Under the floor of a heated shaker chamber runs the drive, which should stay cooler than the chamber. Insulate the floor's underside. Dimensions in mm, from the cabinet's front and the chamber's centre line.

- Floor: flat to 417 either side, where its bends begin; rear edge 587 back.
- Drive opening in the floor: 352 × 492, centred 360 back. A counterweight turns in it at the insulation's height, with a radius of 138 about a point 392 back. The motor bracket below reaches 246 to the right, or 255 when slid right out to tension the belt; its plate's top lies 23 below the floor's underside. The heads of the motor's screws, on that plate, rise to 20 below the floor's underside and reach 243 to the right, or 252 when slid right out.
- Six cover screws poke about 7 through the floor at 120, 338.5 and 557 back, 285 either side.
- It is fitted from below, between cabinet flanges 606 apart front to back.
- Heat: no more than 30 W through the covered area at a difference of 40 K. The floor reaches 60 °C.
- Yearly need: 400.

This is a flat mat with a large window, laser-cut in one piece from 20 mm closed-cell EPDM foam and bonded to the floor's underside so that it can't sag into the drive.

It measures 575 × 834 mm. The width ends where the floor's bends begin, because a flat mat wouldn't bond on the curve. The length passes between the cabinet's flanges.

The window is 360 × 500 mm, 4 mm wider than the floor's opening on every side, so no foam stands out into the drive's space. The counterweight passes its rear edge with 10 mm to spare, and the motor bracket in its middle position lies 4 mm inside it. Slid right out to tension the belt, the bracket's plate reaches 5 mm under the foam, but about 3 mm below it. The head of the motor's outermost screw then reaches 2 mm under the foam with no gap left, and may press into it. That does no harm, as the head doesn't turn with the drive and the foam gives way.

Six 20 mm holes surround the cover screws, whose turning points would otherwise tear the foam.

About 0.30 m² remains. At 0.04 W/mK it loses 0.04 / 0.020 × 40 × 0.30 = 24 W, within the 30 allowed.

The part in CadQuery (millimetres):

```python
"""Floor lagging, placed as in the cabinet.

x = 0 is the cabinet's front, and places further back are negative.
y runs to the right from the cabinet's left side; the chamber's centre line is y = 500.
z runs up from the ground under the cabinet's feet.
"""

import cadquery as cq

SIDES = (-1, 1)
THIN_T = 1.2
MID = 500
CHAMBER_W = 864
CHAMBER_X = -586
FLOOR_Z = 212
CHAMBER_R = 15
WALL_L, WALL_R = MID - CHAMBER_W / 2, MID + CHAMBER_W / 2
LAGGING = 20
LAGGING_X = -12
WELL_X, WELL_W, WELL_L = -360, 500, 360  # opening over the drive
COVER_X = (-572, -105)
COVER_W = 600
COVER_SCREWS = [(x, MID + s * (COVER_W / 2 - 15)) for x in (COVER_X[0] + 15, sum(COVER_X) / 2, COVER_X[1] - 15) for s in SIDES]

OUTER_X = CHAMBER_X - THIN_T
OUTER_Z = FLOOR_Z - THIN_T

well = (
    cq.Workplane("XY", origin=(WELL_X, MID, OUTER_Z))
    .box(WELL_L, WELL_W, 4 * LAGGING)
    .edges("|Z")
    .fillet(30)
)

board = (
    cq.Workplane("XY", origin=(0, 0, OUTER_Z - LAGGING))
    .moveTo((OUTER_X + LAGGING_X) / 2, MID)
    .rect(LAGGING_X - OUTER_X, WALL_R - WALL_L - 2 * CHAMBER_R)
    .pushPoints(COVER_SCREWS)
    .circle(20 / 2)
    .extrude(LAGGING)
    .cut(well)
)

result = board
```
